At elbow and wrist of a pair of prosthetic arms, a cap with a hub forms each journal. This part goes in from the wearer's side and keeps the cap from coming off. The hub takes all side load.

Measured outward from the eye's inner face:
- 0 to 1.4 mm: a recess, 11.4 × 6.4 mm. Nothing may stand out of it by more than 0.3 mm toward the limb.
- From there to the hub: a round hole of 8.6 mm.
- 3.2 to 17.4 mm: the hub's bore, 7.2 mm, with a funnel at its inner end.
- 17.4 to 19.4 mm: a well in the cap, 11.5 mm across and open to the outside.

It must go in by hand, hold without glue, and come out again with tweezers. Eight serve a pair of arms, so 240 are needed a year.

With no side load to carry, the shape can be all spring. It is a 7 mm shank, 19.4 mm long, split into two prongs whose barbs catch on the floor of the cap's well. Tweezers reach them there.

The barbs measure 8.2 mm across, so each prong must close by 0.5 mm to pass the 7.2 mm bore. A slit 2.4 mm wide gives the room. It is 16.4 mm long, which keeps the strain low: 1.5 × 2.3 × 0.5 / 13.3² is about 1%. Half that free length would take four times as much. The barbs taper by 25° a side to enter the bore.

The head, 11 × 6 × 1.3 mm, lies flush with the recess's rim and stops the pin turning. Shank and head share a flat, on which the pin is printed solid in PLA. Its layers then run along the prongs and do not split when they bend.

CAD program (OpenSCAD, mm):

```openscad
// Hinge pin.

$fn = 96;
eps = 0.01;

SIDE_PLAY = 0.3;
STOP_GAP = 0.1;

// of elbow and wrist; it only keeps the cap in
d = 7;
flat = 6;
head_w = 11;
head_h = 6;
head_l = 1.4;
barb_w = 8.2;
barb_l = 1.9;
slit = 2.4;
root = 2.4;
slit_l = 16.4;

BARB_LAND = 0.4;
BARB_LEAD = 25;
CAP_T = 5;
EYE_T = 7;  // the inner and the outer member of elbow and wrist
ARM_T = 7;
length = EYE_T + SIDE_PLAY + ARM_T + STOP_GAP + CAP_T;

bed = -flat / 2;
barbs = length - barb_l;

module shank() {
    rotate([90, 0, 90])
        cylinder(d = d, h = barbs + eps);
}

module barb() {
    lead_l = barb_l - BARB_LAND;
    translate([barbs, 0, 0])
        rotate([90, 0, 90])
            hull()
                for (way = [1, -1])
                    translate([way * (barb_w - d) / 2, 0, 0]) {
                        cylinder(d = d, h = BARB_LAND);
                        translate([0, 0, BARB_LAND])
                            cylinder(r1 = d / 2, r2 = d / 2 - lead_l * tan(BARB_LEAD), h = lead_l);
                    }
}

module head() {
    translate([0, -head_w / 2, bed])
        cube([head_l - STOP_GAP, head_w, head_h]);
}

module slot() {
    linear_extrude(2 * d, center = true)
        hull() {
            translate([length - slit_l + root / 2, 0])
                circle(d = root);
            translate([length, -slit / 2])
                square([eps, slit]);
        }
}

difference() {
    union() {
        intersection() {
            union() {
                shank();
                barb();
            }
            translate([-eps, -d, bed])
                cube([length + 2 * eps, 2 * d, flat]);
        }
        head();
    }
    slot();
}
```
